Please design the ring that keeps a silica lens in its cell. One ring must suit all three lenses of the instrument: plano-convex, 25 mm across, 3 mm thick at the edge, with focal lengths of 40, 75 and 50 mm and face radii of 18.3, 34.4 and 22.9 mm.

Each lens lies on its flat side in the cell, convex side toward the ring. The cell has an M27 x 0.75 internal thread and ends 8 mm above the lens's edge. At least 20 mm of the lens must stay clear. The ring is tightened gently by hand from the open end and must not throw stray light into the beam. One lens sits beside a lamp, in air of about 60 °C. 900 a year.

The ring touches the convex face with the edge of its bore, so the bore sets both the clear opening and the height at which it sits. I choose 21 mm. On the steepest lens the contact circle then lies 1.6 mm above the lens's edge; a ring 4 mm long ends 5.6 mm up, inside the 8 mm available. The flatter lenses let it sit lower, so one ring serves all three.

It is turned from 6061-T6 with the M27 x 0.75 thread outside, and black anodised against stray light. The wall is 3 mm before threading.

For tightening, two 1 mm holes, 2 mm deep, take a pin spanner. They lie 12.1 mm from the axis, within the wall. Slots across the face would have cut into the thread.

The model, in build123d:

```python
"""Lens ring."""

from typing import NamedTuple
from build123d import *

UP = Rot(0, 0, 0)
PITCH = {2: 0.4, 3: 0.5, 4: 0.7, 5: 0.8, 6: 1, 14: 1, 22: 1, 27: 0.75}
CUT, BOTH = Mode.SUBTRACT, (-1, 1)


class Holes(NamedTuple):
    """Like holes; each place is a mouth, its z out of the metal. kind: drill, flat (a flat floor), ream, bore, tap or sink."""
    places: list
    d: float
    depth: float
    kind: str = "drill"
    blind: bool = False


def spots(way, points):
    return [Pos(*p) * way for p in points]


APERTURE = 22
RING_L = 4


def rod(d, z0, z1, mode=Mode.ADD):
    with Locations((0, 0, (z0 + z1) / 2)):
        Cylinder(d / 2, z1 - z0, mode=mode)


def turned(outline, mode=Mode.ADD):
    """A closed outline of radius and z, revolved about z."""
    revolve(Plane.XZ * Face(Wire.make_polygon(outline)), Axis.Z, mode=mode)


def pierce(*sets):
    for h in sets:
        with Locations(*h.places):
            rod(h.d, -h.depth, 0.5, CUT)
            if h.blind and h.kind != "flat":  # down to the drill's point
                pitch = PITCH[h.d] if h.kind == "tap" else 0
                r, floor = (h.d - pitch) / 2, -h.depth - 2 * pitch
                with BuildPart() as point:
                    turned([(0, 0), (r, 0), (r, floor), (0, floor - 0.6 * r)])
                add(point.part, mode=CUT)
            if h.kind == "sink":
                Cone(0, h.d, h.d, align=(Align.CENTER, Align.CENTER, Align.MAX), mode=CUT)


RING_HOLES = [Holes(spots(UP, [(s * 12.1, 0, RING_L) for s in BOTH]), 1, 2, blind=True)]

with BuildPart() as ring:
    rod(27, 0, RING_L)
    rod(APERTURE - 1, 0, RING_L, CUT)
    pierce(*RING_HOLES)

result = ring.part
```
